A bag-stacking robot stands on a welded base. This part joins the base's rear beam to a concrete floor. We need 40 a year.

- The beam is a box, 1,880 mm long and 150 mm wide, closed but for a 7 mm vent in the middle of its underside. Two beams, each 250 mm wide, meet it on the robot's side, centred 350 mm either way from its middle and level with its underside. Its underside stands 28 mm above the floor, and the part is welded to it.
- Take the beam's middle as datum. Loaded pallets pass its ends, so nothing may reach beyond 960 mm either way.
- Levelling feet with M16 studs set the height before anchoring. Their pads are 14 mm high, and a lock nut must be reachable from above.
- M16 floor anchors then hold the base, and are drilled through the part in place.
- When the robot hits its turning stop, the part takes up to 8 kN along the beam.
- The floor is dusty and is sometimes hosed.

Anchors and lock nuts must be reached from above, so the plate has to show beside the beam. I make it 1,880 mm long, flush with the beam's ends, and let it stand out 45 mm on one side only, away from the robot, where no other beam covers it. The anchor and foot holes lie on the middle of that lip, 22.5 mm from the beam's face, which leaves room for an M16 nut.

It is 12 mm S235, laser-cut and welded on. Under a beam at 28 mm that leaves 16 mm for the 14 mm pads. Two M16 threads for the feet sit 1,180 mm apart, each with six turns in the plate.

Five 18 mm anchor holes at 450 mm pitch share the 8 kN, so each carries 1.6 kN. On a 16 x 12 mm bearing area that is 8 N/mm². The anchor holes are cut with the outline, and only the two foot holes need drilling and tapping.

A plate without a hole there would cover the beam's vent, and the box would be sealed while it is welded shut. So a 12 mm hole, cut with the outline, goes through the plate under the beam's middle. It leaves 2.5 mm all round the 7 mm vent.

The feet hold the lip 16 mm clear of the floor. With nothing under it, an anchor tightened to 30 kN, 22.5 mm from the beam, would load even 100 mm of lip with 30,000 x 22.5 / (100 x 12² / 6) = 281 N/mm², and S235 yields at 235. So five steel packs come with each plate, 60 mm square and 12 mm thick, each with an 18 mm slot. Once the base is level, one slides round each anchor from the lip's edge, and slotted shims fill the rest of the gap, about 4 mm, before the anchor is tightened. It then squeezes the plate onto the pack and doesn't bend the lip.

CAD program (CadQuery, mm):

```python
"""Rear sole. The origin lies below the beam's middle, on the plate's underside; the lip points to -y."""

import cadquery as cq


def grid(xs, ys):
    return [(x, y) for x in xs for y in ys]


def row(count, pitch, middle=0):
    return [middle + (k - (count - 1) / 2) * pitch for k in range(count)]


SOLE_T = 12
SOLE_LIP = 45
BEAM_W = 150
REAR_X = 940
SOLE_HOLE_Y = -(BEAM_W + SOLE_LIP) / 2
SOLE_FEET = grid(row(2, 1180), [SOLE_HOLE_Y])
SOLE_ANCHORS, ANCHOR_HOLE = grid(row(5, 450), [SOLE_HOLE_Y]), 18  # a slotted pack and shims fill the gap under the lip at each
VENT_WAY_D = 12  # keeps the 7 mm vent in the beam's underside open

half = REAR_X

plate = (
    cq.Workplane("XY")
    .center(0, -SOLE_LIP / 2)
    .rect(2 * half, BEAM_W + SOLE_LIP)
    .extrude(SOLE_T)
    .edges("|Z")
    .fillet(10)
    .faces(">Z")
    .workplane(origin=(0, 0, 0))
    .pushPoints(SOLE_ANCHORS)
    .hole(ANCHOR_HOLE)
    .pushPoints(SOLE_FEET)
    .hole(16)
    .pushPoints([(0, 0)])
    .hole(VENT_WAY_D)
)

result = plate
```
